We need the short side member for the rectangular frames of a small equipment trolley. The frame measures 310 mm over its outsides. At each end the rail meets a long steel side rail at 90°. Those side rails are 25 x 25 x 3 mm angle, with one flange flat at the bottom pointing inward and the other upright on the outside; their ends are cut at 45° in plan.

In the upper frame the rail also carries the edge of a 4 mm steel deck, which lies on the bottom flange with its edge 7 mm inside the frame's outer face. Take 150 N at mid-span, half the weight of the loaded trolley. Legs join at the corners and need a rigid joint. Indoor workshop, with some water drips. We build 120 of these a year.

The side rails settle the section: 25 x 25 x 3 mm angle lets both flanges run round the corner unbroken. I saw it from S235 bar, which welds directly to its neighbours, and paint it after welding against drips.

The heel is 310 mm long. Both ends are mitred at 45° across the bottom flange, so that flange is 260 mm long at its inner edge. The mitre closes the corner without a notch, and the rail is symmetrical end to end.

The bottom flange makes a ledge 22 mm wide inside the upright. With its edge 7 mm from the outer face, the deck still rests on 18 mm of it.

Strength is ample. As a simple beam, 150 N at the middle gives 150 x 310/4 = 11,600 N mm. The angle's section modulus is about 450 mm³, so the stress is 26 MPa. The rail has no holes, because everything on it is welded.

CAD program (FreeCAD, mm):

```python
"""Cross rail, drawn on end: its length runs along Z, the bottom flange points along X and the upright one along Y."""

import FreeCAD as App
import Part
from FreeCAD import Vector

ANGLE, ANGLE_T = 25, 3  # drawn without its root radius
STAND_W = 310


def make_angle(length):
    profile = Part.makePolygon([
        Vector(0, 0, 0),
        Vector(ANGLE, 0, 0),
        Vector(ANGLE, ANGLE_T, 0),
        Vector(ANGLE_T, ANGLE_T, 0),
        Vector(ANGLE_T, ANGLE, 0),
        Vector(0, ANGLE, 0),
        Vector(0, 0, 0),
    ])
    return Part.Face(profile).extrude(Vector(0, 0, length))


length = STAND_W

bar = make_angle(length)

# plan of the rail, with both ends mitred at 45 degrees
mitre = Part.makePolygon([
    Vector(0, 0, 0),
    Vector(ANGLE, 0, ANGLE),
    Vector(ANGLE, 0, length - ANGLE),
    Vector(0, 0, length),
    Vector(0, 0, 0),
])
rail = bar.common(Part.Face(mitre).extrude(Vector(0, ANGLE, 0)))

result = rail.removeSplitter()
Part.show(result)
```
